- Encloses the lifting motor behind the moving head of a glue robot and carries a bracket for the cable chain. 400 a year.
- Datum: underside of the head's top plate (z = 0), its rear edge (y = 0), centre line (x = 0).
- The top plate is 94 mm wide and reaches 62 mm forward to the housing. M3 screws come down through it at x = ±38.5, y = -17 and -43.
- Motor: 56.4 mm square, centred at x = 11, z = -49, its back at y = -12.5. It runs hot.
- Its brake, 44 mm across on the same centre, ends at y = +17.5.
- Chain bracket: M3 screws from the rear at x = -8 and 30, z = -26.
- Leads enter from the rear at x = -28, z = -18, in a bush for a 22 mm hole.
- A fixed beam lies at z = -99; the head passes over it at 500 mm/s.

The top plate and housing already close two sides, so the cover needs only a back, two sides and a bottom. I fold these from one 1.21 mm steel blank and powder-coat it. A moulding would need a tool for 400 pieces and threaded inserts for the bracket.

At 92 mm high it leaves 7 mm over the beam. The sides stop 0.5 mm short of the housing, so the top screws seat without the cover jamming against it.

Flanges 14 mm wide turn inward at the top of both sides. They hold clinch nuts for the four M3 screws, and two more nuts in the back take the chain bracket; thin sheet could not hold these threads itself.

The brake stands out through a 46 mm hole, with 1 mm all round, which saves making the cover deeper. Five slots of 28 x 3.5 mm in each side let the heat out. A 22 mm hole takes the bush.

The model, in OpenSCAD:

```openscad
// Z motor cover. Its origin at the middle of its top rear edge.

$fn = 96;
eps = 0.01;

CLINCH = [4.2, 6.3, 1.5];  // hole, body, height
CLINCH_HOLE = CLINCH[0];
CABLE_HOLE = 22;
THIN = 1.21;
PLATE = 8;
COLUMN_FRONT = 425;
HALF = 47;
BEAM_DEEP = 36;
BEAM_WEB = COLUMN_FRONT + BEAM_DEEP;
X_CHEEK = 12;
HEAD_TOP = 581;
HEAD_BACK = 474;
HEAD_REAR = BEAM_WEB - (BEAM_DEEP + 1 + X_CHEEK);
HOOD_LEAD = [-28, 555];
HOOD_H = 92;
HOOD_SCREWS = [for (x = [-38.5, 38.5], y = [431, 457]) [x, y]];
Z_MOTOR = 524;
Z_BELT = 11;
BRAKE = [44, 30];
BRACKET_SCREWS = [for (x = [-19, 19]) [Z_BELT + x, 547]];
UP = [0, 0, 0];      // rotations that point a hole's mouth
REAR = [-90, 0, 0];
BOTH = [-1, 1];

side = HALF - THIN / 2;
mid = -THIN / 2;
front = HEAD_REAR + 0.5 - HEAD_BACK;
bend = 2 * THIN;

function unit(v) = v / norm(v);
function left(v) = [-v[1], v[0]];

// One skin of the sheet, d to the left of a path with square bends of radius r.
function skin(path, r, d) =
    let (n = len(path) - 1)
    [
        path[0] + d * left(unit(path[1] - path[0])),
        for (i = [1 : 1 : n - 1])
            let (
                u = unit(path[i] - path[i - 1]),
                v = unit(path[i + 1] - path[i]),
                c = path[i] + r * (v - u),
                bend_r = r - d * sign(cross(u, v))
            )
            for (a = [0 : 360 / $fn : 90])
                c + bend_r * (u * sin(a) - v * cos(a)),
        path[n] + d * left(unit(path[n] - path[n - 1]))
    ];

// Sheet along a middle line, bent at an inside radius of one thickness.
module folded(path, t, z0, z1) {
    one = skin(path, 1.5 * t, t / 2);
    other = skin(path, 1.5 * t, -t / 2);
    translate([0, 0, z0])
        linear_extrude(z1 - z0)
            polygon(concat(one, [for (i = [len(other) - 1 : -1 : 0]) other[i]]));
}

module pierce(points, way, d, depth) {
    for (p = points)
        translate(p) rotate(way)
            translate([0, 0, -depth - eps])
                cylinder(d = d, h = depth + 2 * eps);
}

// Upright slots, length along y.
module slots(length, width, z0, z1, at) {
    for (p = at)
        translate([p[0], p[1], z0 - eps])
            linear_extrude(z1 - z0 + 2 * eps)
                hull()
                    for (s = BOTH)
                        translate([0, s * (length - width) / 2])
                            circle(d = width);
}

difference() {
    union() {
        // back and cheeks
        folded([[-side, front], [-side, mid], [side, mid], [side, front]],
               THIN, bend + 1 - HOOD_H, -bend - 1);
        // back and floor
        rotate([90, 0, 90])
            folded([[mid, -HOOD_H / 2], [mid, THIN / 2 - HOOD_H], [front, THIN / 2 - HOOD_H]],
                   THIN, bend + 1 - HALF, HALF - bend - 1);
        // top flanges
        for (s = BOTH)
            rotate([90, 0, 0])
                folded([[s * side, -20], [s * side, mid], [s * (HALF - 14), mid]],
                       THIN, bend + 1, -front - 7);
    }
    rotate([90, 0, 90])
        slots(28, 3.5, -HALF, HALF, [for (k = [0 : 4]) [-17 - 8 * k, -26]]);
    pierce([for (p = HOOD_SCREWS) [p[0], p[1] - HEAD_BACK, 0]], UP, CLINCH_HOLE, THIN);
    pierce([for (p = BRACKET_SCREWS) [p[0], 0, p[1] - HEAD_TOP + PLATE]], REAR, CLINCH_HOLE, THIN);
    pierce([[HOOD_LEAD[0], 0, HOOD_LEAD[1] - HEAD_TOP + PLATE]], REAR, CABLE_HOLE, THIN);
    pierce([[Z_BELT, 0, Z_MOTOR - HEAD_TOP + PLATE]], REAR, BRAKE[0] + 2, THIN);
}
```
